Children pick this robot up by its head. Two of these parts, 20 mm either side of the middle, tie the head's upright spine board to the box that forms the body. Datum: the inner face of the box's front wall, at the underside of its lid.

- Lid: 2 mm thick, with a slot for each part, 2.4 mm wide, from 16.8 to 33.2 mm behind the datum.
- Spine board: its rear face stands 17 mm behind the datum and rises to 124 mm above it.
- Head padding: closed from 20 mm behind the spine board.
- Inside the box: leads come up to 40 mm below the lid.
- Load on each part: 10 N upward. If the robot is held level, its weight acts 99 mm behind the datum and bends each part by 740 N mm at the lid.
- Indoors; 20 a year; low weight.

A lift should press on the lid from below and not hang on glue there. I cut an upright and a long foot in one piece from 2 mm kraft card; the upright goes up through the slot and the foot stays under the lid.

The foot starts at the front wall and runs back 103 mm, just past the line of the weight at 99 mm. It is 16 mm deep at the front and tapers to about 5 mm, well above the leads.

The upright is 16 mm deep, which fills the slot but for 0.4 mm of play, and keeps that depth to 51 mm above the lid's underside. Then it narrows to about 5 mm at its top, 106 mm up. That is a mistake: if the robot is held level, the bending stays 740 N mm all the way up to the hand. With the hand 80 mm up, the upright is only 10.4 mm deep there, and without help from the spine board it bears 740 / (2 × 10.4² / 6) = 20.5 MPa, over twice the stress at the lid. Before it is made, the upright must keep its 16 mm depth to the top; the padding, closed only from 20 mm, leaves room for that. Its straight front edge is glued to the spine board. At the lid the bending stress is 740 / (2 × 16² / 6) = 8.7 MPa. That is a real load for card, so I want it tested.

The part in build123d (millimetres):

```python
"""Neck rib. It rises through the lid and props the spine board from behind. Its foot lies under the lid, so that the robot can be lifted by its head. x runs to the robot's rear and y up; the front wall's inner face is at x = -58 and the lid's underside at y = 124."""

from build123d import *

CARD = 2
BOX_FRONT = -60
BOX_TOP = 126
NECK_DEPTH = 16
RIB_FOOT_Y, RIB_FOOT_H, RIB_KNEE = 45, 16, 175  # the ribs' feet reach back under the lid
RIB_TOP = 230
HEAD_Y = -42

front, rear, under = HEAD_Y + CARD / 2, HEAD_Y + CARD / 2 + NECK_DEPTH, BOX_TOP - CARD
with BuildPart() as rib:
    with BuildSketch():
        Polygon((front, under), (rear, under), (rear, RIB_KNEE), (front + NECK_DEPTH / 3, RIB_TOP), (front, RIB_TOP), align=None)
        Polygon((BOX_FRONT + CARD, under), (BOX_FRONT + CARD, under - RIB_FOOT_H), (0, under - RIB_FOOT_H), (RIB_FOOT_Y, under - RIB_FOOT_H / 3), (RIB_FOOT_Y, under), align=None)
    extrude(amount=CARD)

result = rib.part
```
